- Lets a syringe pump pull a plunger back as well as push it, by catching its thumb rest.
- Heights from the pump's top; sides from the plunger's axis, which lies 29 mm up.
- Plunger: thumb rest 27 mm across and 2 mm thick, flat on the pusher's face. Its ribs are up to 16.5 mm wide over the next 3 mm. Thinner plungers lie lower, in the same 90° vee, whose bottom is 11.3 mm up. All drop in from above.
- Pusher: an M4 thumb screw comes through it 7.5 mm up, on the centre line. A pad 2 mm thick and 22 mm wide stands on its face from 2 to 4.5 mm up.
- A 10 mm sleeve runs past, its centre 18 mm to one side and 14.5 mm up; opposite it, a 12 mm collar.
- Pull: 160 N when the pump stalls.
- Ink and solvent drips.
- 150 a year.

A flat fork does the job: plungers drop into it from above, and its prongs stand in front of the thumb rest. The notch is 18 mm wide, so the 16.5 mm ribs pass and the 27 mm rest is caught by 4.5 mm at each side. Its floor follows the 90° vee, so thinner plungers are caught as well.

The stem is 22 mm wide, and the plate passes the sleeve with 1.4 mm and the collar with 0.4 mm to spare, both at the slopes above the stem. Above the sleeve the fork widens to 34 mm, for strength beside the notch.

The screw pulls the plate against pad and thumb rest. At the M4 hole a stall puts 160 N x 21.5 mm on 18 x 3² / 6 = 27 mm³, which gives 127 MPa, under the 140 MPa that DC01 yields at. But the two necks between the notch and the slopes are only 3.8 mm wide and slant at about 45°, so the 80 N on each prong, 10.4 mm higher up, both bends and twists them: 106 MPa with 74 MPa of shear, together √(106² + 3 x 74²) = 166 MPa. In DC01 the plate would yield there, 26 MPa over, so it is cut from S235, which yields at 235 MPa, 1.4 times the stress. The thickness stays at 3 mm, which also holds the M4 thread. The plate is laser-cut from pickled sheet, as the scale of hot-rolled S235 would shed the powder, then tapped in a jig, tumbled and, with the thread plugged, powder-coated.

The part in build123d (millimetres):

```python
"""Siphon plate, lying flat: heights from the pump's top run along y, and the face at z = 0 goes against pad and thumb rest."""

import math
from build123d import *

UP = (0, 0, 1)
DOWN = (0, 0, -1)
RIGHT = (1, 0, 0)
ABOVE = (Align.CENTER, Align.CENTER, Align.MIN)
SIPHON_T = 3  # steel S235: DC01 would yield beside the notch
SIPHON_SCREW_Z = 7.5
SIPHON_STEM_W = 22
SIPHON_FORK_W = 34
SIPHON_Z = (2, 17, 22, 31)
SIPHON_NOTCH_W = 18
BARREL_D = 25
SYRINGE_Z = 29
VEE_Z = SYRINGE_Z - BARREL_D / math.sqrt(2)


def facing(at, way):
    """A place whose z points along way; on an upright face its y points up."""
    return Plane(at, RIGHT if way in (UP, DOWN) else Vector(UP).cross(Vector(way)), way).location


def drill(places, way, d, depth):
    with Locations(*[facing(at, way) for at in places]):
        Cylinder(d / 2, depth, align=ABOVE, mode=Mode.SUBTRACT)


stem, fork, notch = SIPHON_STEM_W / 2, SIPHON_FORK_W / 2, SIPHON_NOTCH_W / 2
low, waist, shoulder, horn = SIPHON_Z
with BuildPart() as plate:
    with BuildSketch() as outline:  # the notch follows the vee in which the plungers lie: any plunger passes, and its thumb rest is caught
        Polygon((0, low), (stem, low), (stem, waist), (fork, shoulder), (fork, horn), (notch, horn), (notch, VEE_Z + notch), (0, VEE_Z), align=None)
        mirror(about=Plane.YZ)
        fillet(outline.vertices(), 1.5)
    extrude(amount=SIPHON_T, dir=UP)
    drill([(0, SIPHON_SCREW_Z)], UP, 4, SIPHON_T)  # M4

result = plate.part
```
